Please design the roller that does the massaging in an unpowered foot massager. A bare sole moves back and forth over several of them, and each should turn freely either way instead of rubbing the skin.

It runs on a fixed, smooth 5 mm steel axle between two flat board faces 110 mm apart. The boards' top edges are about 8 mm above the axle's centre, and the sole must not rest on them. Fixed guard rods, 5 mm in diameter, lie parallel to the axle with their centres 16.8 mm from its own. No gap between roller and rod may exceed 8 mm anywhere, or a toe could be drawn in.

A heel can put 300 N on one roller. We want firm, blunt pressure points and a surface that feels warm. Feet may be damp, and the room goes from dry winter air to humid summers. Quantity: 420,000 a year.

Warm to the skin and firm in small points suggests a hard, close-grained wood, so I choose beech with the grain along the axis.

At 21 mm diameter the roller stands about 2 mm above the boards and clears the guard rods by 3.8 mm. Fifteen rings at 7.2 mm pitch make it 108 mm long, with 1 mm free at each end. Eight lengthwise flutes, 2 mm deep, cut the rings into studs with flat tips of about 0.9 x 1.2 mm. The ring grooves are 2.4 mm deep, so the widest gap to a rod is 6.2 mm, or 6.6 mm with the bore play taken up.

The 5.8 mm bore leaves 0.8 mm of play for swelling, and 5.2 mm of wood under the deepest groove.

For 420,000 a year the flutes are moulded along the rod before it is sawn. Each end is then bored half way and ringed on the lathe. Tumbling removes loose fibres, and an oil dip seals the wood and lubricates the bore.

The model, in FreeCAD:

```python
"""Roller."""

from math import cos, pi, radians, sin, tan

import FreeCAD as App
import Part
from FreeCAD import Vector

ROLLER_D, RINGS, RING_PITCH = 21, 15, 7.2
RING_DEPTH, RING_ANGLE = 2.4, 105
FLUTES, FLUTE_DEPTH, FLUTE_ANGLE = 8, 2, 135
ROLLER_L = RINGS * RING_PITCH
RING_ROOT_R, RING_RISE = ROLLER_D / 2 - RING_DEPTH, RING_PITCH / 2 / tan(radians(RING_ANGLE / 2))
BORE_D = 5.8  # soaked with oil, runs on the fixed axle


def fluted_section():
    # star whose valleys are the flutes; its tips lie outside the roller
    root_r = ROLLER_D / 2 - FLUTE_DEPTH
    half_angle = radians(FLUTE_ANGLE / 2)
    tip_r = root_r * sin(half_angle) / sin(half_angle - pi / FLUTES)
    radii = [tip_r, root_r] * FLUTES
    return [Vector(r * cos(i * pi / FLUTES), r * sin(i * pi / FLUTES), -ROLLER_L / 2) for i, r in enumerate(radii)]


def polygon_face(points):
    return Part.Face(Part.makePolygon(points + points[:1]))


grooves = [
    Vector(RING_ROOT_R + RING_RISE * (i % 2), 0, (i - RINGS) * RING_PITCH / 2) for i in range(2 * RINGS + 1)
]
ring_cutter = polygon_face(
    grooves + [Vector(ROLLER_D, 0, ROLLER_L / 2), Vector(ROLLER_D, 0, -ROLLER_L / 2)]
).revolve(Vector(0, 0, 0), Vector(0, 0, 1), 360)

bottom = Vector(0, 0, -ROLLER_L / 2)
roller = Part.makeCylinder(ROLLER_D / 2, ROLLER_L, bottom)
# turn the cylinder's seam into a flute, so that it splits no ring crest
roller.rotate(Vector(0, 0, 0), Vector(0, 0, 1), 180 / FLUTES)
roller = roller.common(polygon_face(fluted_section()).extrude(Vector(0, 0, ROLLER_L)))
roller = roller.cut(ring_cutter)
roller = roller.cut(Part.makeCylinder(BORE_D / 2, ROLLER_L, bottom))

result = roller
Part.show(result)
```
